- Insulating floor of a terminal box on an earthed metal housing, with 220 V on the board above it. 600 a year.
- Datum: middle of the underside; x along the box, y across, z up.
- Cover: 34 × 60 mm outside, 1.5 mm walls. One notch in the +x wall, 41.6 mm wide about y = −3, is open below a connector at z = 6.2. Another in the −y wall, 9.8 mm wide at x = −7, is open below a cable grommet.
- Grommet: 9.5 mm hole, centre at z = 9.
- Board: 30 × 55.4 mm, underside at z = 4.6; its pins reach down to z = 3.
- Two M3 screws at x = 2, y = ±24 clamp cover, board and floor to the housing.
- An earth screw at (10.5, 24) needs bare housing from x = 6 and y = 18.5 outward.

Solder pins at mains voltage sit just above earthed metal, so the floor must insulate and must not feed a fire. I mould it in V0 polycarbonate.

The floor is 1.5 mm thick, which leaves 1.5 mm below the pins. It measures 30.6 × 56.6 mm and fits inside the cover's walls with 0.2 mm to spare. One corner is cut away for the earth screw.

Two 6 mm bosses carry the board at 4.6 mm. The screws pass through them, so the clamp force runs straight down and doesn't bend the board.

The cover's notches have to be open below, so that it can drop over connector and cable. Two tongues on the floor close them again, each with 0.2 mm of play at its sides. The tongue under the grommet is hollowed to the 9.5 mm hole and supports it from below. Bosses and tongues have 1° of draft to leave the mould.

The part in CadQuery (millimetres):

```python
"""Box base. An insulating floor, with two tongues that close the cover's notches."""

import math
import cadquery as cq

CLEAR = {2.5: 2.9, 3: 3.4, 4: 4.5, 6: 6.6}
BARREL_HOLES = 48
BOX = (34, 60, 17)
BOX_WALL = 1.5
BOX_DRAFT = 1
BOX_PLAY = 0.2
BOX_SCREWS, BOSS_D = [(2, -BARREL_HOLES / 2), (2, BARREL_HOLES / 2)], 6
EARTH_STUD = (10.5, BARREL_HOLES / 2)
EARTH_CORNER = (EARTH_STUD[0] - 4.5, EARTH_STUD[1] - 5.5)
ENTRY = (-7, 9)
ENTRY_D = 9.5
ENTRY_MOUTH = ENTRY_D + 2 * ENTRY[1] * math.tan(math.radians(BOX_DRAFT))
BOARD, BOARD_Z = (30, 55.4, 1.6), 4.6
BOARD_TOP = BOARD_Z + BOARD[2]
STRIP_AT = (9, -3)
HEADER = (9.2, 40.6, 7.25)

x, y = BOX[0] / 2, BOX[1] / 2
inset = BOX_WALL + BOX_PLAY

earth_notch = (
    cq.Workplane("XY")
    .box(x, x, BOX_WALL, centered=False)
    .edges("|Z")
    .fillet(1)
    .translate((EARTH_CORNER[0], EARTH_CORNER[1], 0))
)
bridge = (
    cq.Workplane("XY")
    .box(8, 2, BOX_WALL, centered=(True, True, False))
    .translate((ENTRY[0], 2 - y, 0))
)
entry = (
    cq.Workplane("XZ", origin=(0, -y, 0))
    .moveTo(*ENTRY)
    .circle(ENTRY_D / 2)
    .extrude(-2)
)

result = (
    cq.Workplane("XY")
    .rect(2 * (x - inset), 2 * (y - inset))
    .extrude(BOX_WALL)
    .edges("|Z")
    .fillet(1.5)
    .cut(earth_notch)
    .pushPoints(BOX_SCREWS)
    .circle(BOSS_D / 2)
    .extrude(BOARD_Z, taper=BOX_DRAFT)
    .moveTo(x - 1, STRIP_AT[1])
    .rect(2, HEADER[1] + 1 - 2 * BOX_PLAY)
    .moveTo(ENTRY[0], BOX_PLAY + BOX_WALL / 2 - y)
    .rect(ENTRY_MOUTH - 2 * BOX_PLAY, BOX_WALL)
    .extrude(BOARD_TOP - BOX_PLAY, taper=BOX_DRAFT)
    .union(bridge)
    .cut(entry)
    .pushPoints(BOX_SCREWS)
    .circle(CLEAR[3] / 2)
    .cutBlind(BOARD_Z)
)
```
